Design the part that joins a small robot motor's magnet ring to its sun gear. It turns at up to about 2,150 rpm and passes 3.3 N m at peak. A cable tube that turns with the slower output runs through it.

Datum: front face of the magnet ring, z = 0, with the rear negative.

- Magnet ring: 40 mm bore, z = 0 to -14.5.
- Sun gear: knurled shank of 14.04 mm, 3.5 mm long, entering from the front at z = 0.
- Two ball bearings, 15 x 21 x 4 mm: z = -6 to -10 and -12.5 to -16.5.
- Encoder hub: 15 mm bore, z = -16.5 to -18.5.
- Bearing housing: 27 mm outside, front face at z = -6. No contact.
- Gearbox wall: z = +2. No contact.
- Cable tube: 11 mm outside, through the full length. No contact.

We build 1,000 a year.

All the seats share one axis, so this is a turned part, and 7075 keeps the spinning mass low while holding a pressed gear shank.

A 4 mm disc of 39.94 mm diameter carries the magnet ring with 0.06 mm for adhesive. At 3.3 N m that bond sees less than 0.4 MPa. The sun gear's socket, 14 mm across and 4 mm deep, lies inside the same disc. Torque therefore goes straight from magnets to gear, and the thin sleeve behind carries none of it.

The sleeve is 14.96 mm outside, so bearings and encoder hub slide on and are bonded. A 17.4 mm collar, 2 mm long, stops the front bearing and keeps the disc clear of the bearing housing. The 12 mm bore leaves 0.5 mm round the cable tube and a sleeve wall of about 1.5 mm. The whole part is 18.5 mm long.

The part in FreeCAD (millimetres):

```python
"""Small rotor shaft. Here z = 0 is the actuator's output face, so the brief's datum, the front face of the magnet ring, lies at z = -31."""

import FreeCAD as App
import Part
from FreeCAD import Vector

Z = Vector(0, 0, 1)

length = 64
nose = (56, 50, -29)  # first stage: the ring's outside, pitch circle and back
motor = (70, 48, 40, -30)  # stator outside, air gap, magnet rotor's bore, stator's front
ball = (15, 21)  # rotor bearings: bore, outside
tube = (9, 11)  # cable tube: bore, outside
BALL_WIDTH = 4
SHIELD_RIM = 1.5
COVER_HEIGHT = 14
SLIP = 0.04
GLUE = 0.06
back = COVER_HEIGHT + SHIELD_RIM - length


def chamfered(profile):
    """The corners of a profile of (r, z) and (r, z, chamfer)."""
    corners = []
    for before, (r, z, *size), after in zip(profile[-1:] + profile[:-1], profile, profile[1:] + profile[:1]):
        here = Vector(r, 0, z)
        if size:
            corners += [here + (Vector(p[0], 0, p[1]) - here).normalize() * size[0] for p in (before, after)]
        else:
            corners.append(here)
    return corners


def turned(profile):
    """Revolves a profile about the z axis."""
    corners = chamfered(profile)
    face = Part.Face(Part.makePolygon(corners + corners[:1]))
    return face.revolve(Vector(0, 0, 0), Z, 360)


def ball_seats():
    """The rear faces of the two rotor bearings."""
    return back + 7.5, back + 1


def rotor_shaft_profile():
    front, bore, sun, web, journal = nose[2] - 2, tube[1] / 2 + 0.5, ball[0] / 2 - 0.5, (motor[2] - GLUE) / 2, (ball[0] - SLIP) / 2
    shoulder, end = ball_seats()[0] + BALL_WIDTH, back - 1
    return [(bore, end), (journal, end, 0.3), (journal, shoulder), (journal + 1.2, shoulder), (journal + 1.2, front - 4), (web, front - 4, 0.3), (web, front, 0.3), (sun, front, 0.3), (sun, front - 4), (bore, front - 4)]


result = turned(rotor_shaft_profile())
Part.show(result)
```
